Design the front half of a hospital robot's body cover, 400 a year. Datum: the column's axis at floor level.

- Outside radius: 270 at the base, 220 from about height 390 up. It splits from the rear half across the axis.
- Below, it laps a ring of radius 266.8 that ends at height 147. The cover above starts at 1,158, and dips toward the front: from 70 forward of the axis its edge falls straight to 1,124 at 187 forward, and on toward 1,050 at 252.
- Plates of radius 216.5 back it at heights 381 and 1,087. The upper one is cut off in front and at the sides, and reaches it only from 38 to 80° on each side.
- M4 screws on each side, 7 forward of the split, at heights 180 and 1,146. They pass strips on the rear half that reach 15 forward of the split, inside this half, at heights 152 to 204 and 392 to 1,156.
- Two lamp doors turn about axes 92.5 forward and 160.2 to each side. Their faces span 39 to 81° from the front at radius 220, 663 high about height 734; their corners sweep 81.5.
- A scanner 203 forward looks out at heights 252 to 276, at least 100° to each side.
- A separate panel covers the front from height 505, 234 wide. Behind it, a board 136 wide must come out.

Expect knocks, wiping and stray UV-C.

The half column is open at the back, so it leaves a one-sided tool without trouble. At 400 a year I thermoform ABS V0 over a male tool, which keeps the inside true, rout the openings and drill the screw holes in a jig. The half round and the tool's two ends have about twice the area of the flat sheet, so it takes 6 mm sheet to leave a wall of about 3 mm.

Bare ABS yellows and turns brittle under UV-C, so the part gets an opaque two-part polyurethane paint, 0.05 mm thick, inside, outside and on the cut edges, before it is fitted. Only the two spots beside the service opening where the front panel's screw blocks are glued on, at height 765, are masked; the blocks cover them.

The inside radius of 217, less the paint, leaves 0.45 mm to the two plates, which hold the thin shell round and true to the doors. The edge is cut 0.4 mm back from the split.

Each door opening ends 133.8 mm from the centre line in front and 27.5 mm before the axis behind. The turning cover passes that rear edge, and clears it by more than 3 mm, and its rounded corners by more than 2.5 mm.

The scanner's slot runs from height 250 to 278 and back to 64 mm before the axis. Only a strip 64 mm wide on each side then joins base to column, a weak place until the shell's screws are in. The strip behind each door opening is weaker still, 27 mm wide and 669 mm high; once fitted, the rear half's strip backs it against a push from outside.

A knock would start a crack at a sharp corner, so the slot's ends and all corners of the door openings are routed with a 5 mm radius.

The service opening is 170 mm wide from height 528, with 60 mm corners, and is hidden by the panel.

The part in FreeCAD (millimetres):

```python
"""Front shell, of ABS V0 painted against UV-C."""

import math
import FreeCAD as App
import Part
from FreeCAD import Vector

CLEAR = {3: 3.4, 4: 4.5, 5: 5.5, 6: 6.6, 8: 9, 10: 11}
PLATE = 4.76
DECK_T = 6.35
CASTOR_H = 95
CHASSIS_TOP = CASTOR_H + PLATE
LEG_L = 278
DECK_Z = CHASSIS_TOP + LEG_L
DECK_TOP = DECK_Z + DECK_T
POST_L = 700
WALL, SEAM = 3, 0.4  # each shell stands back from a seam by SEAM
COLUMN_R, BASE_R = 220, 270
BODY_Z = 137
RIM_Z = 1158
BODY = [(0, 120), (BASE_R, 120), (BASE_R, 240, 60), (COLUMN_R, 342, 200), (COLUMN_R, 1175), (0, 1175)]
CUT_R = 5  # corners of the door openings and the lidar's slot
SLOT_Z, SLOT_H, SLOT_X = 250, 28, 64  # the lidar's slot ends SLOT_X before the side seams
DOOR_H = 663
DOOR_GAP = 3
DOOR_MID = DECK_TOP + POST_L / 2
OPENING_Z, OPENING_TOP = DOOR_MID - DOOR_H / 2 - DOOR_GAP, DOOR_MID + DOOR_H / 2 + DOOR_GAP
SIDE_OPENING_X = 27.5
SIDE_OPENING_Y = 133.8
NOSE_X = 187
NOSE_OPENING_W, NOSE_OPENING_Z, NOSE_OPENING_R = 170, 528, 60  # the service opening behind the front panel
BROW_EDGE = [(-300, 1047), (-252, 1050, 8), (-NOSE_X, 1124), (-70, RIM_Z), (300, RIM_Z)]
SEAM_SCREW_X = -7
SEAM_SCREW_Z = 180
SEAM_SCREW_TOP = 1146

X, Y, Z = Vector(1, 0, 0), Vector(0, 1, 0), Vector(0, 0, 1)


def outline(points, across):
    """An upright face, level along across, through corners (x, z) or (x, z, radius)."""
    spots, rim = [across * p[0] + Z * p[1] for p in points], []
    for k, corner in enumerate(spots):
        radius = points[k][2] if len(points[k]) > 2 else 0
        if not radius:
            rim.append((corner, None, corner))
            continue
        back = (spots[k - 1] - corner).normalize()
        on = (spots[(k + 1) % len(spots)] - corner).normalize()
        half = back.getAngle(on) / 2
        crest = corner + (back + on).normalize() * (radius / math.sin(half) - radius)
        rim.append((corner + back * (radius / math.tan(half)), crest, corner + on * (radius / math.tan(half))))
    edges = []
    for (start, crest, end), (following, _, _) in zip(rim, rim[1:] + rim[:1]):
        if crest is not None:
            edges.append(Part.Arc(start, crest, end).toShape())
        if (following - end).Length > 1e-6:
            edges.append(Part.LineSegment(end, following).toShape())
    return Part.Face(Part.Wire(edges))


def inset(points, depth):
    """The corners of a path, moved to its left by depth."""
    spots = [Vector(p[0], p[1], 0) for p in points]
    ways = [(b - a).normalize() for a, b in zip(spots, spots[1:])]
    moved = []
    for point, spot, a, b in zip(points, spots, ways[:1] + ways, ways + ways[-1:]):
        spot = spot + Vector(-(a + b).y, (a + b).x, 0) * (depth / (1 + a.dot(b)))
        moved.append((spot.x, spot.y, point[2] - math.copysign(1, a.cross(b).z) * depth if len(point) > 2 else 0))
    return moved


def nose_cutout():
    """Seen from the front: the opening behind the front panel, and the shell's top edge as it follows the cover above."""
    (x0, z0, _), (x1, z1), (x2, z2) = BROW_EDGE[1:4]
    half = NOSE_OPENING_W / 2
    start = -math.sqrt(COLUMN_R ** 2 - half ** 2)
    line = [(start, z0 + (z1 - z0) * (start - x0) / (x1 - x0) - 1), (x1, z1 - 1), *((x1 + (x2 - x1) * k / 6, z1 + (z2 - z1) * k / 6) for k in range(1, 7))]
    edge = [(math.sqrt(COLUMN_R ** 2 - x ** 2), z - 1.5 * SEAM) for x, z in line]
    side = [(half, NOSE_OPENING_Z, NOSE_OPENING_R), *edge, (edge[-1][0] + 12, RIM_Z + 12), (edge[-1][0] + 12, RIM_Z + 30)]
    return side + [(-y, *rest) for y, *rest in side[::-1]]


def side_opening(across, side, edge, low, high, far=300):
    """Seen from the front or the side: an opening from edge out to far, with its corners at edge rounded."""
    return outline([(side * edge, low, CUT_R), (side * far, low), (side * far, high), (side * edge, high, CUT_R)], across)


def half_shell():
    outside = outline(BODY, X).revolve(Vector(0, 0, 0), Z, 360)
    inside = outline(inset(BODY, WALL), X).revolve(Vector(0, 0, 0), Z, 360)
    front = Part.makeBox(300, 600, RIM_Z - SEAM - BODY_Z, Vector(-300 - SEAM, -300, BODY_Z))
    return outside.cut(inside).common(front)


shell = half_shell()
shell = shell.cut(outline(nose_cutout(), Y).extrude(X * -300))
for side in (-1, 1):
    opening = side_opening(Y, side, SIDE_OPENING_Y, OPENING_Z, OPENING_TOP)
    opening.translate(X * -(SIDE_OPENING_X + 2 * CUT_R))
    shell = shell.cut(opening.extrude(X * -300))

# the rear ends of both door openings
opening = side_opening(X, -1, SIDE_OPENING_X, OPENING_Z, OPENING_TOP, 100)
opening.translate(Y * -300)
shell = shell.cut(opening.extrude(Y * 600))

slot = side_opening(X, -1, SLOT_X, SLOT_Z, SLOT_Z + SLOT_H)
slot.translate(Y * -300)
shell = shell.cut(slot.extrude(Y * 600))

for z in (SEAM_SCREW_Z, SEAM_SCREW_TOP):
    shell = shell.cut(Part.makeCylinder(CLEAR[4] / 2, 600, Vector(SEAM_SCREW_X, -300, z), Y))

result = shell.removeSplitter()
Part.show(result)
```
